Keeps rain out of a drone's cargo pod, between the rim and a thin plastic lid.

- The rim's flat land is a rounded oblong ring, from 282 x 316 at its inner edge to 302 x 340 of usable width.
- With the lid shut, the gap above the land is 3.1 mm. Play in hinge and catch, and bowing of the lid, can open it by up to 1.1 mm.
- The lid is light and held at hinge and catch only, so total closing force should stay under 60 N.
- The part stays on the rim when the lid opens, and is replaced when worn.
- Outdoor temperatures; 40 a year.

A light lid held at two sides cannot squash solid rubber, so softness comes first. The material is semi-closed sealing foam that needs only 8 kPa at 30 per cent squeeze.

The ring is 4 mm wide along its sides, nearly 5 at its corners, and about 1,110 mm round, some 4,680 mm². At 30 per cent that is 8 kPa × 4,680 mm² = 37 N, and somewhat more at the nominal gap. A wider strip would seal no better here and would bow the lid more.

The thickness is 5 mm. In the 3.1 mm gap it is squeezed by 38 per cent; if the gap opens to 4.2, 16 per cent is left. A 4 mm strip would have lost contact by then.

It is cut by laser from sheet as one closed ring, so there is no butt joint to leak. Its inner edge, 290 x 324 mm, lies 4 mm back from the rim's edge, where cargo could catch it. It is bonded to the land.

CAD program (build123d, mm):

```python
"""Lid gasket."""

import math
from build123d import *

CUT = Mode.SUBTRACT
QUARTER = (0, 15, 27, 36, 41.5, 45, 48.5, 54, 63, 75, 90)
GASKET, GASKET_W, GASKET_T = (145, 162), 4, 5  # soft sealing foam, 8 kPa when squeezed to 3.5


def spot(row, angle):
    z, a, b, n = row
    c, s = math.cos(math.radians(angle)), math.sin(math.radians(angle))
    r = (abs(c) ** n + abs(s) ** n) ** (-1 / n)
    return Vector(a * r * c, b * r * s, z)


def loop(points):
    """A closed, doubly symmetric curve through the points of one quarter."""
    step = math.radians(1)
    quarter = Edge.make_spline(points, [(0, points[-1].Y * step, 0), (-points[0].X * step, 0, 0)], parameters=list(QUARTER), scale=False)
    half = [quarter, quarter.mirror(Plane.YZ)]
    return Wire([*half, *(edge.rotate(Axis.Z, 180) for edge in half)])


def plan(a, b, n=4.5, z=0):
    """The pod's rounded outline as a flat face."""
    return Face(loop([spot((z, a, b, n), angle) for angle in QUARTER]))


with BuildPart() as gasket:
    with BuildSketch():
        add(plan(GASKET[0] + GASKET_W, GASKET[1] + GASKET_W))
        add(plan(*GASKET), mode=CUT)
    extrude(amount=GASKET_T)

result = gasket.part
```
